Where each arm leaves a drone's body, a moulded collar on the arm passes through an arch in the body's shell. The shell is lowered over the arms from above, and rain must not get in between.

- Datum: the arm's axis.
- Collar: 70 x 50 mm, corners 5 mm, centred on the axis.
- Arch: 37 mm to each side and 27 mm above the axis, top corners 7 mm, each side opening downward by 1 degree, down to the body's underside 26 mm below the axis.
- Shell wall: 2.5 mm thick, leaning inward by 3 degrees toward the top; the collar's end is cut flush with its inside.
- Along the underside a foam strip on the floor plate already seals; the new seal must meet it at both sides.
- Fixed to the collar before the shell goes on.
- IP65, -10 to 40 °C, 800 a year.

The gap is 2 mm, and both neighbours are mouldings that scatter. Soft closed-cell foam follows them at little force, so I cut the seal flat from 3 mm sheet, slightly thicker than the shell's wall. It is bonded flush with the collar's end, so that it leans with the wall and covers its whole edge.

It is a horseshoe, not a ring. The shell comes down from above, and the floor's own strip closes the bottom, so the two horns simply run down to the underside and meet it there.

The outline stands 1 mm outside the arch all the way, which squeezes the foam by a third at the top, and by a quarter 20 mm below the axis, where the gap has opened to 2.8 mm. Below that the collar's corners round away: at the horns' feet the foam is 6.4 mm wide in a gap of 5.4 mm and is squeezed by only a sixth, but there the floor's strip lies against its back. The outline follows the arch's 1 degree flare, so the squeeze on the sides grows from almost nothing to 1 mm as the shell comes down the last 54 mm. The wall still rubs along the foam, and 10 mm above its seat the squeeze is already 0.8 mm, so the foam is wiped with soapy water before the shell goes on, and its bond to the collar must hold it against the drag. The inside is 69.5 x 49.5 mm, a little under the collar, so the foam lies snug for bonding.

CAD program (OpenSCAD, mm):

```openscad
// Root seal. A foam horseshoe round a fairing's collar, which the shell's arch presses; its horns meet the floor's seal.

$fn = 96;

ARM_Z = 668;
PLATE_T = 3;
ROOT_H = 46;  // between the plates
BODY_Z = ARM_Z - ROOT_H / 2 - PLATE_T;
DRAFT = 2;
FOAM_T = 3;
FAIRING_W = 70;
FAIRING_H = 50;
FAIRING_CORNER = 5;

// The arch in the shell's corner, so far off a fairing's collar; it widens downward by the mould's draft.
module notch_outline(gap, foot = ARM_Z - BODY_Z) {
    side = FAIRING_W / 2 + gap;
    top = FAIRING_H / 2 + gap;
    radius = FAIRING_CORNER + gap;
    deep = foot + 2 * radius;  // the lower corners' rounding stays below the foot
    flare = (top + deep) * tan(DRAFT / 2);
    intersection() {
        offset(r = radius) offset(delta = -radius)
            polygon([[side + flare, -deep], [side, top], [-side, top], [-side - flare, -deep]]);
        translate([-side - flare, -foot])
            square([2 * (side + flare), foot + top + 1]);
    }
}

module rectangle_rounded(width, height, radius) {
    offset(r = radius)
        square([width - 2 * radius, height - 2 * radius], center = true);
}

module seal() {
    linear_extrude(FOAM_T)
        difference() {
            notch_outline(FOAM_T);
            rectangle_rounded(FAIRING_W - 0.5, FAIRING_H - 0.5, FAIRING_CORNER);
            translate([-(FAIRING_W - FAIRING_CORNER) / 2, -FAIRING_H])
                square([FAIRING_W - FAIRING_CORNER, FAIRING_H]);
        }
}

seal();
```
